Water and grit on a depth gauge's scale would upset its reading, so something at each end of the sliding head must clear them off. Heights are from the front face of the head's steel carriage.

- Mount on a flat plastic end wall, 16 mm wide, from 0.2 to 2.0 mm above that face.
- Wipe a smooth polyester film 12.5 mm wide, which lies 0.25 mm below the face. The way down to it is a slot 13.2 mm wide.
- At the tighter end, only 0.65 mm is free between the wall and a circuit board.
- The head moves 27.5 mm by thumb, and the wiper should add little drag.
- Two per gauge, 20,000 a year.

The film must not be scratched and the drag must stay low, which suits soft felt. It is self-adhesive and die cut, so it needs no fastening and no shaped edge. At 0.5 mm thick it leaves 0.15 mm to the board at the tighter end.

The upper part is 14.4 mm wide and 2 mm high, which gives the adhesive nearly the whole wall. Below it a tongue 12.5 mm wide covers the film and clears the slot by 0.35 mm a side. The tongue reaches 0.45 mm below the carriage's face. The film is at 0.25 mm, so the felt is pressed by 0.2 mm and keeps touching as it wears a little.

CAD program (FreeCAD, mm):

```python
"""Wiper. Self-adhesive felt on an end wall of the housing; its tongue bears on the scale cover."""

import FreeCAD as App
import Part
from FreeCAD import Vector

SCALE_W = 12.5
BEAM_T = 3.2
BEAM_Z = 2.7
RECESS_D = 0.35
SCALE_T = 0.8
FILM_T = 0.1
SCALE_Z = BEAM_Z + BEAM_T - RECESS_D
SLIDER_T = 6.2
SLIDER_FLOOR = 2.2
DECK = BEAM_Z + SLIDER_T - SLIDER_FLOOR
SEAT = 2
WIPER_T = 0.5
WIPER_W = 14.4
WIPER_SQUEEZE = 0.2

tongue_y = SCALE_Z + SCALE_T + FILM_T - WIPER_SQUEEZE - DECK

outline = Part.makePolygon([
    Vector(-WIPER_W / 2, 0, 0),
    Vector(-SCALE_W / 2, 0, 0),
    Vector(-SCALE_W / 2, tongue_y, 0),
    Vector(SCALE_W / 2, tongue_y, 0),
    Vector(SCALE_W / 2, 0, 0),
    Vector(WIPER_W / 2, 0, 0),
    Vector(WIPER_W / 2, SEAT, 0),
    Vector(-WIPER_W / 2, SEAT, 0),
    Vector(-WIPER_W / 2, 0, 0),
])
wiper = Part.Face(outline).extrude(Vector(0, 0, WIPER_T))

result = wiper
Part.show(result)
```
